This bracket ties the flat leg of a toy crane to the top of its foot, two to a leg, 80,000 a year. Measure from the foot's top face and from the leg plate's inner face. The plate is 0.8 mm thick, its lower edge is 2 mm above the foot, and its M4 screw is 7 mm above the foot. The foot's M4 screw stands 9.5 mm out, on the plate's outer side, in the same vertical plane. Both screw heads lie on that outer side, 8 mm across and 3.1 mm high. A push on the trolley bends each bracket with about 16 N mm. Children's fingers touch it.

Two faces at a right angle and a small moment call for a bent strip: DC01, 10 x 1 mm, made in a progressive die. The upright lies against the plate's inner face. At its hole the section modulus is 5.7 x 1² / 6 = 0.95 mm³, so 16 N mm give 17 MPa.

The lying leg passes under the plate. Its inner bend radius of 0.8 mm ends 1.8 mm above the foot, just below the plate's edge at 2 mm; a radius above 1 mm would foul it.

The lying leg has a slot, with end centres 5 and 9.5 mm from the plate's inner face. The screw sits at the outer end, where the two heads clear each other by 1.6 mm. Both ends of the strip are rounded to 5 mm about the last hole, so no corner is left to scratch. The die still leaves a burr along the cut edges, which can scratch a finger: the brackets must be tumbled until these are smooth.

The model, in FreeCAD:

```python
"""Angle. The slotted leg lies along +Y, the upright stands on y = 0. The foot's top face is z = 0, and the leg plate's inner face is y = 1."""

import math
import FreeCAD as App
import Part
from FreeCAD import Vector

PITCH = 10
EDGE = PITCH / 2  # last hole to the end of a strip or plate
HOLE = 4.3  # passes M4 screws and 4 mm shafts
STRIP = 1
BEND_R = 0.8
ANGLE_HOLE, ANGLE_SLOT = 7, (6, 10.5)


def slot(start, end, width):
    """A slot along Y with its end centres at start and end, reaching 2 * PITCH up and down."""
    r, z = width / 2, -2 * PITCH
    outline = Part.Wire([
        Part.LineSegment(Vector(r, start, z), Vector(r, end, z)).toShape(),
        Part.Arc(Vector(r, end, z), Vector(0, end + r, z), Vector(-r, end, z)).toShape(),
        Part.LineSegment(Vector(-r, end, z), Vector(-r, start, z)).toShape(),
        Part.Arc(Vector(-r, start, z), Vector(0, start - r, z), Vector(r, start, z)).toShape(),
    ])
    return Part.Face(outline).extrude(Vector(0, 0, 4 * PITCH))


length = ANGLE_SLOT[1] + EDGE
height = ANGLE_HOLE + EDGE
bend = BEND_R + STRIP  # outer radius, and the y and z of the bend's axis
inner = bend - BEND_R * math.sqrt(0.5)
outer = bend - bend * math.sqrt(0.5)
x = -EDGE

section = Part.Wire([
    Part.LineSegment(Vector(x, bend, 0), Vector(x, length, 0)).toShape(),
    Part.LineSegment(Vector(x, length, 0), Vector(x, length, STRIP)).toShape(),
    Part.LineSegment(Vector(x, length, STRIP), Vector(x, bend, STRIP)).toShape(),
    Part.Arc(Vector(x, bend, STRIP), Vector(x, inner, inner), Vector(x, STRIP, bend)).toShape(),
    Part.LineSegment(Vector(x, STRIP, bend), Vector(x, STRIP, height)).toShape(),
    Part.LineSegment(Vector(x, STRIP, height), Vector(x, 0, height)).toShape(),
    Part.LineSegment(Vector(x, 0, height), Vector(x, 0, bend)).toShape(),
    Part.Arc(Vector(x, 0, bend), Vector(x, outer, outer), Vector(x, bend, 0)).toShape(),
])
angle = Part.Face(section).extrude(Vector(2 * EDGE, 0, 0))

# slotted leg
angle = angle.common(slot(-ANGLE_SLOT[1], ANGLE_SLOT[1], PITCH))
angle = angle.cut(slot(ANGLE_SLOT[0], ANGLE_SLOT[1], HOLE))

# upright
upright = slot(-ANGLE_HOLE, ANGLE_HOLE, PITCH).rotated(Vector(0, 0, 0), Vector(1, 0, 0), 90)
angle = angle.common(upright)
angle = angle.cut(Part.makeCylinder(HOLE / 2, 4 * PITCH, Vector(0, -2 * PITCH, ANGLE_HOLE), Vector(0, 1, 0)))

result = angle.removeSplitter()
Part.show(result)
```
